A removable closure is wanted for the rear bearing pocket of an air motor, into which air at up to 7 bar can leak; 3,000 a year, in damp and dusty rooms. Taking the flat end of the pocket's 46 mm hub as datum, the pocket has an M36 × 1.5 thread that ends 8 mm down in a relief 36.5 mm in diameter, which runs on to 10.5 mm down, the bearing's outer face lies 10.5 mm down and must not be touched, and a 12 mm shaft tail turns up to 9.5 mm below the datum. A fibre gasket, 36.2 mm inside and 43 mm outside, is squeezed to 0.36 mm on the hub, and there is 20 mm of free room behind it.

Leaked air can push on the closure with 0.7 × π/4 × 36² = 712 N, which about 5 mm of engaged M36 thread carries easily in aluminium 6061-T6. It needs no paint in damp rooms and is quick to turn from bar, with only the hexagon milled.

The 43 mm flange, 2.5 mm thick, covers the whole gasket and presses it all round. A collar 0.36 mm high under the flange centres the gasket, and a 2.5 mm wide relief beyond it gives the threading tool its run-out.

The nose is 10.56 mm long and ends 0.3 mm short of the bearing, so tightening loads the gasket only. A 26 mm bore in the nose clears the turning shaft tail. The head is 27 mm across flats and 7 mm high for an ordinary spanner.

The part in CadQuery (millimetres):

```python
"""End cap, with its head toward +Z. The flange bears on the gasket at z = 0, so the hub's flat end lies at z = -0.36; a short collar centres the gasket, and the nose stays clear of the bearing."""

import math

import cadquery as cq

CAP_THREAD = (36, 1.5, 34.5)
REAR_BEARING = (12, 32, 10)
REAR_HUB_H = 29
REAR_FLOOR = 8.5
CAP_D, CAP_FLANGE, CAP_AF, CAP_HEAD, CAP_EDGE = 43, 2.5, 27, 7, 0.5
CAP_BORE, CAP_FLOOR, CAP_CLEAR = 26, 1, 0.3
RUNOUT_W = 2.5
RUNOUT_OUT_D = 33.7
GASKET_SQUEEZED = 0.36
CAP_L = REAR_HUB_H + GASKET_SQUEEZED - REAR_FLOOR - REAR_BEARING[2] - CAP_CLEAR


def turned(*outline):
    """The solid that an outline of (radius, z) sweeps about Z."""
    return cq.Workplane("XZ").polyline(outline).close().revolve(360, (0, 0, 0), (0, 1, 0))


def cap_outline():
    """Threaded nose and flange."""
    r = CAP_THREAD[0] / 2
    return [(r - 1.2, -CAP_L), (r, 1.2 - CAP_L), (r, 0), (CAP_D / 2, 0), (CAP_D / 2, CAP_FLANGE)]


head = (
    cq.Workplane("XY", origin=(0, 0, CAP_FLANGE))
    .polygon(6, CAP_AF / math.cos(math.pi / 6))
    .extrude(CAP_HEAD)
    .faces(">Z")
    .edges()
    .chamfer(CAP_EDGE)
)

runout = (
    cq.Workplane("XY", origin=(0, 0, -GASKET_SQUEEZED - RUNOUT_W))
    .circle(CAP_D / 2)
    .circle(RUNOUT_OUT_D / 2)
    .extrude(RUNOUT_W)
)

cap = (
    turned((0, -CAP_FLOOR), (CAP_BORE / 2, -CAP_FLOOR), (CAP_BORE / 2, -CAP_L), *cap_outline(), (0, CAP_FLANGE))
    .union(head)
    .cut(runout)
)

result = cap
```
